A folding two-bladed propeller needs the upper half of its hub. The lower half holds the feet of both blade pivots; yours holds their tops.

Datum: rotor axis and your part's underside, x toward the blades.

- Pivots: hardened sleeves at x = ±56, ground to 15.96 mm with a 0.3 mm chamfer at the top, standing 4 mm above the underside, each with an M8 screw down its middle
- Disc spring of 31.5 mm round each pivot, pressing up with 590 N
- Two pillars carry the underside from x = ±25 to ±37.7, 36 mm wide
- Four M6 button screws, 50 mm long, at (±30.6, ±9.4); their 10 mm deep thread begins 37.85 mm below the underside

At 2,300 rpm a 0.32 kg blade, with its mass about 0.3 m out, pulls 5.6 kN. Your end of the pivot takes 2.6 kN of it. At full thrust the blade also lifts about 260 N, 0.45 m beyond its pivot. The pivot's two seats are 23.5 mm apart, so this puts up to 260 x 0.45 / 0.0235 = 5.0 kN on each. On the four lower rotors, where the hub hangs upside down, it adds to the pull on your end: 7.6 kN in all. Rain and grit. 480 a year.

The two blades pull in opposite directions, so the plate is a tie between the pivots. It is 6 mm 7075-T6, cut by water jet, because a laser leaves fine cracks along the edge of this alloy and the plate holds the blades. The pivot seats and screw counterbores are then milled, because a jet-cut edge isn't accurate enough to locate a ground sleeve.

Each seat is 16 mm and 4 mm deep. Between its 0.5 mm lead-in and the sleeve's 0.3 mm chamfer it bears on 16 x 3.2 mm, so 7.6 kN gives 148 MPa, under a third of the alloy's yield strength. The 2 mm left above it has a 9 mm hole, and the M8 screw draws the plate down onto the sleeve's top.

Between the pillars the plate is mainly a tie, so it narrows to 20 mm: 7.6 kN over 120 mm² is 63 MPa. Over the pillars it widens to 42 mm round the M6 screws, and the ends are round, 36 mm wide.

The M6 heads sink 3.5 mm. Then 50 − 2.5 − 37.85 = 9.65 mm of screw reaches the thread; on the plain surface it would be 6.15 mm.

CAD program (build123d, mm):

```python
"""Hub plate."""

import math
from functools import cache
from build123d import *

def sin(degrees):
    return math.sin(math.radians(degrees))


def cos(degrees):
    return math.cos(math.radians(degrees))


def tan(degrees):
    return math.tan(math.radians(degrees))


def four(x, y):
    return [(x, y), (-x, y), (-x, -y), (x, -y)]


def turned_by(point, degrees):
    return (point[0] * cos(degrees) - point[1] * sin(degrees), point[0] * sin(degrees) + point[1] * cos(degrees))


CLEAR = {3: 3.4, 4: 4.5, 5: 5.5, 6: 6.6, 8: 9.0}  # ISO 273 medium clearance holes
LEAD_IN = 0.5
MOTOR_PCD = 64
PROP_W = 36
PROP_WAIST = 20
PROP_SCREWS, PROP_COUNTERBORE = four(*turned_by((MOTOR_PCD / 2, 0), 17)), (11, 3.5)
BLADE_AT = 56
HUB_PLATE_T = 6
PIVOT_D = 16
PIVOT_SEAT = 4
Z = Vector(0, 0, 1)


def outline(corners):
    """A face through corners (x, y) or (x, y, radius)."""
    points, edges, ends = [Vector(*c[:2]) for c in corners], [], []
    for k, (p, corner) in enumerate(zip(points, corners)):
        radius = corner[2] if len(corner) > 2 else 0
        a, b = (points[k - 1] - p).normalized(), (points[(k + 1) % len(points)] - p).normalized()
        half = a.get_angle(b) / 2
        back = radius / tan(half)
        ends.append((p + a * back, p + (a + b).normalized() * (radius / sin(half) - radius), p + b * back))
    for k, (start, middle, end) in enumerate(ends):
        if (start - ends[k - 1][2]).length > 1e-6:
            edges.append(Edge.make_line(ends[k - 1][2], start))
        if (end - start).length > 1e-6:
            edges.append(Edge.make_three_point_arc(start, middle, end))
    return Face(Wire(edges))


def both_sides(half):
    """Corners of the right half, bottom to top, completed by those of the left half."""
    return half + [(-x, *rest) for x, *rest in reversed(half)]


def quarters(corners):
    """Corners of the first quadrant, completed all round."""
    top = both_sides(corners)
    return top + [(-x, -y, *rest) for x, y, *rest in top]


def rod(d, at, way, length, mode=Mode.ADD):
    add(Solid.make_cylinder(d / 2, length, Plane(at, z_dir=way)), mode=mode)


def bore(d, at, way, depth, lead_in=0):
    rod(d, at, way, depth, Mode.SUBTRACT)
    if lead_in:
        add(Solid.make_cone(d / 2 + lead_in, d / 2, lead_in, Plane(at, z_dir=way)), mode=Mode.SUBTRACT)


def holes(d, places):
    with Locations(*places):
        Circle(d / 2, mode=Mode.SUBTRACT)


PIVOTS, PROP_END = [(BLADE_AT, 0), (-BLADE_AT, 0)], (BLADE_AT + PROP_W / 2, PROP_W / 2, PROP_W / 2)


def hub_plate_blank():
    with BuildPart() as blank:
        with BuildSketch():
            add(outline(quarters([PROP_END, (46, PROP_W / 2, 15), (36, 21, 10), (24, 21, 5), (18, PROP_WAIST / 2, 8)])))
            holes(CLEAR[6], PROP_SCREWS)
            holes(CLEAR[8], PIVOTS)
        extrude(amount=HUB_PLATE_T)
    return blank.part


@cache
def make_hub_plate():
    with BuildPart() as plate:
        add(hub_plate_blank())
        for x, y in PIVOTS:  # the seats tie both sleeves together against the pull of the blades
            bore(PIVOT_D, (x, y, 0), Z, PIVOT_SEAT, LEAD_IN)
        for x, y in PROP_SCREWS:
            bore(PROP_COUNTERBORE[0], (x, y, HUB_PLATE_T), -Z, PROP_COUNTERBORE[1])
    return plate.part


result = make_hub_plate()
```
